The flared foot of a robot's skirt, from 24 to 314 mm above the floor, is made in four quarters under a separate column, and this is the front right one, needed three times a year. The column is glued on top, and its lip reaches 8 mm down inside the quarters, 18.3 mm in from the skin. From the robot's upright centre line, its hem radius runs from 242 mm at the side seam through 372 mm to 340 mm at the front seam, a base plate lies close inside the hem at 23 to 29 mm height, and a bracket with a 16 x 13 mm slot offers a seat 52 mm up, at 325 mm radius and 60 degrees from the front, onto which the skirt is lowered and which a push on the figure loads with up to 300 N. Two range sensors behind the hem, one at the front seam and one 165 mm to its right, look out and up to 30 degrees from 22 mm height; the outside is seen, wiped and knocked by trolleys.

A free-form shell needed three times a year can't pay for a mould, so it is sintered in PA12, with a 4 mm wall against knocks, and painted after bonding.

The seams carry 4 mm flanges for the adhesive. They reach up to 20 mm in from the skin but narrow at the hem, where the base plate passes, to 8 mm at the front seam and 7 mm at the side seam. The flange under the column is 18 mm wide, which leaves the column's lip 0.3 mm of play. Four pegs, 6 mm in diameter and 6 mm long, at 90 and 200 mm height, enter the neighbouring quarters and hold the skins flush while the glue sets.

A block inside the skin forms the foot. Below it a tapered peg, 12 mm at the root and 7 mm at the tip, finds the slot as the skirt comes down, and the flat round the peg takes the weight. On roughly 290 mm² of contact, 300 N is about 1 MPa. The wall has the harder task: the seat's middle lies about 22 mm inside the middle of the wall, so 300 N bends it with 6.6 N m. The hem ends free 28 mm below the foot, so the wall above must be reckoned to take all of this. Over twice the foot's width of 22 mm, the stress is 6600 / (44 x 4² / 6), or about 56 MPa, against some 48 MPa for sintered PA12: the foot as drawn is too weak. Its block must be 70 mm high instead of 16, so that it runs up into the skin, which leans in over the seat. Where they meet, the wall's middle is only about 9 mm from the seat's, and 300 N bends it with 2.7 N m, or about 23 MPa over the same width. That width is only an estimate, so a foot of the first skirt must be loaded with 300 N before the skirt is painted.

The hem is bevelled from below at both sensors along their upper line of sight. Elsewhere its outer edge is rounded to 3 mm.

The model, in CadQuery:

```python
"""Skirt front right. The robot's front is -x and its right is +y; angles count from the tail."""

import math
import cadquery as cq

HEM_Z = 24
EDGE_R = 3  # the rolled lower edge of the skirt
FLARE_Z = 314  # the one-piece skirt is bonded from a column and four quarters
HIP_Z = 670
SKIRT_WALL = 4
HEM_RADII = [292, 282, 256, 229, 211, 212, 242, 299, 351, 372, 366, 347, 340]
SKIRT_ROWS = [(HEM_Z, 136, 108, 128, 100, 100), (60, 136, 108, 128, 101, 99), (110, 136, 108, 128, 89, 87), (160, 136, 108, 128, 64, 64),
              (210, 136, 108, 128, 37, 39), (260, 136, 108, 128, 19, 21), (320, 135, 107, 127, 8, 8), (390, 131, 103, 124, 2, 2),
              (470, 127, 100, 122, 0, 0), (550, 127, 103, 127, 0, 0), (610, 127, 110, 140, 0, 0), (670, 125, 121, 156, 0, 0)]
SKIRT_FULLNESS = 2.2
FLANGE_T = 4
FLANGE_W = 18
PEG_D = 6
PEG_L = 6
PEG_Z = (90, 200)
PEG_INSET = 12
SKIRT_FEET = [(325, 120), (187, 72)]  # radius and degrees of the skirt's feet on the right side
SKIRT_FOOT_Z = 52
SKIRT_PEG = (12, 7, 10)  # root, tip, length
PLATE_Z, PLATE_T = 23, 6  # steel: it keeps the tall figure's centre of mass low
DECK_Z = PLATE_Z + PLATE_T
RANGE_SENSORS = [(-310, -165, -163), (-324, 0, 180), (-310, 165, 163), (25, -209, -56), (274, 0, 0), (25, 209, 56)]
RANGE_SIZE = (10, 20, 14)
RANGE_SINK = 9
RANGE_LENS = 2  # above its underside
RANGE_FIELD = 60
LEAD_IN = 0.5


def faired(rows):
    """A smooth curve through a table's rows. Gives the row at a share (0 to 1) of its length."""
    steps = [math.dist(a, b) for a, b in zip(rows, rows[1:])]
    run = [0]
    for step in steps:
        run.append(run[-1] + step)
    bends = []
    for column in zip(*rows):
        upper, bend = [0], [0]
        for k in range(1, len(rows) - 1):
            pivot = 2 * (steps[k - 1] + steps[k]) - steps[k - 1] * upper[-1]
            kink = (column[k + 1] - column[k]) / steps[k] - (column[k] - column[k - 1]) / steps[k - 1]
            upper.append(steps[k] / pivot)
            bend.append((6 * kink - steps[k - 1] * bend[-1]) / pivot)
        bend.append(0)
        for k in range(len(rows) - 2, 0, -1):
            bend[k] -= upper[k] * bend[k + 1]
        bends.append(bend)

    def row(share):
        k = sum(r <= share * run[-1] for r in run[1:-1])
        b = (share * run[-1] - run[k]) / steps[k]
        a = 1 - b
        return [a * p + b * q + ((a ** 3 - a) * m[k] + (b ** 3 - b) * m[k + 1]) * steps[k] ** 2 / 6 for p, q, m in zip(rows[k], rows[k + 1], bends)]
    return row


def crossing(inside, near, far):
    """Where, between near and far, the test stops being true."""
    for _ in range(26):
        middle = (near + far) / 2
        near, far = (middle, far) if inside(middle) else (near, middle)
    return near


def by_height(rows):
    """The same curve, asked by z."""
    row = faired(rows)
    return lambda z: row(crossing(lambda share: row(share)[0] < z, -0.02, 1.02))[1:]


skirt_at = by_height(SKIRT_ROWS)


def levels(low, high, count):
    return [low + (high - low) * k / (count - 1) for k in range(count)]


def polar(radius, degrees):
    return radius * math.cos(math.radians(degrees)), radius * math.sin(math.radians(degrees))


def oval_radius(a, b, fullness, degrees):
    c, s = polar(1, degrees)
    return (abs(c / a) ** fullness + abs(s / b) ** fullness) ** (-1 / fullness)


def both_sides(half):
    """A half outline from back to front, closed by its mirror image."""
    return [*half, *((x, -y) for x, y in half[-2:0:-1])]


def inset(outline, z, wall):
    """An outline moved in by a wall that is measured square to the sloping skin."""
    ring, above, out = outline(z), outline(z + 0.5), []
    for k, (x, y) in enumerate(ring):
        (x0, y0), (x1, y1) = ring[k - 1], ring[(k + 1) % len(ring)]
        chord = math.hypot(x1 - x0, y1 - y0)
        nx, ny = (y0 - y1) / chord, (x1 - x0) / chord
        slope = 2 * ((above[k][0] - x) * nx + (above[k][1] - y) * ny)
        out.append((x + nx * wall * math.hypot(1, slope), y + ny * wall * math.hypot(1, slope)))
    return out


def section(outline, z, wall=0):
    points = [cq.Vector(x, y, z) for x, y in (inset(outline, z, wall) if wall else outline(z))]
    return cq.Wire.assembleEdges([cq.Edge.makeSpline(points, periodic=True, parameters=list(range(len(points) + 1)))])


def skirt_outline(z):
    front, back, half, flare_front, flare_back = skirt_at(z)
    points = []
    for k, hem in enumerate(HEM_RADII):
        degrees = 180 * k / (len(HEM_RADII) - 1)
        column = oval_radius(back if degrees < 90 else front, half, SKIRT_FULLNESS, degrees)
        flare = (flare_back + (flare_front - flare_back) * math.sin(math.radians(degrees / 2)) ** 2) / 100
        points.append(polar(column + (hem - column) * flare, degrees))
    return both_sides(points)


DOWN = (0, 0, -1)
AFT = (1, 0, 0)
FORE = (-1, 0, 0)
LEFT = (0, -1, 0)
RIGHT = (0, 1, 0)
FAR = 400


def skirt_body(wall=0):
    heights = levels(HEM_Z - bool(wall), HIP_Z - FLANGE_T * bool(wall), 27)
    return cq.Workplane(obj=cq.Solid.makeLoft([section(skirt_outline, z, wall) for z in heights]))


def seam_radius(degrees, z, depth):
    """The radius of a point under the skirt's skin, on the seam at that angle."""
    return math.hypot(*inset(skirt_outline, z, depth)[degrees // 15])


def seam_window(degrees):
    """What a seam's flange leaves open. The flange is narrow at the hem, where it passes the base plate."""
    edge = [(seam_radius(degrees, z, min(2 * SKIRT_WALL + max(z - 40, 0) / 2, FLANGE_W + 2)), z) for z in [HEM_Z - 1, 40, 64, *levels(90, FLARE_Z + 1, 13)]]
    return [(0, HEM_Z - 1), *edge, (0, FLARE_Z + 1)]


def hem_relief():
    """The hem is bevelled from below over each range sensor, along the top of its field."""
    face, lens = RANGE_SIZE[0] / 2, DECK_Z - RANGE_SINK + RANGE_LENS
    run, rise = polar(24, RANGE_FIELD / 2)
    return (
        cq.Workplane("XZ")
        .polyline([(face, lens), (face + run, lens), (face + run, lens + rise)])
        .close()
        .extrude(RANGE_SIZE[1] / 2 + 2, both=True)
    )


def cone(root, tip, length, origin, way):
    return cq.Workplane(obj=cq.Solid.makeCone(root / 2, tip / 2, length, cq.Vector(*origin), cq.Vector(*way)))


radius, degrees = SKIRT_FEET[0]
root, tip, length = SKIRT_PEG
foot = (
    cq.Workplane(origin=(radius - 9, -11, SKIRT_FOOT_Z))
    .box(49, 22, 16, centered=False)
    .rotate((0, 0, 0), (0, 0, 1), degrees)
)
room = (
    skirt_body(SKIRT_WALL)
    .intersect(
        cq.Workplane(origin=(-FAR, FLANGE_T, 0))
        .box(FAR - FLANGE_T, FAR - FLANGE_T, FLARE_Z - FLANGE_T, centered=False)
    )
    .cut(foot)
)

quarter = skirt_body().intersect(cq.Workplane(origin=(-FAR, 0, 0)).box(FAR, FAR, FLARE_Z, centered=False))
quarter = quarter.faces("<Z").edges("not %LINE").fillet(EDGE_R)
quarter = quarter.cut(room)

middle_window = (
    cq.Workplane(cq.Plane((0, 0, 0), FORE, RIGHT))
    .polyline(seam_window(180))
    .close()
    .extrude(FLANGE_T + 1)
)
side_window = cq.Workplane("YZ").polyline(seam_window(90)).close().extrude(-FLANGE_T - 1)
top_window = cq.Workplane("XY").add(section(skirt_outline, FLARE_Z, FLANGE_W)).toPending().extrude(-2 * FLANGE_T)
quarter = quarter.cut(middle_window).cut(side_window).cut(top_window)

relief = hem_relief()
for x, y, way in RANGE_SENSORS:
    if x < 0 and y >= 0:
        quarter = quarter.cut(relief.rotate((0, 0, 0), (0, 0, 1), way).translate((x, y, 0)))

# it finds the slot in its bracket as the figure comes down
quarter = quarter.union(cone(root, tip, length, (*polar(radius, degrees), SKIRT_FOOT_Z), DOWN))

for z in PEG_Z:
    quarter = quarter.union(cone(PEG_D, PEG_D - 2 * LEAD_IN, PEG_L, (0, seam_radius(90, z, PEG_INSET), z), AFT))
    quarter = quarter.union(cone(PEG_D, PEG_D - 2 * LEAD_IN, PEG_L, (-seam_radius(180, z, PEG_INSET), 0, z), LEFT))

result = quarter
```
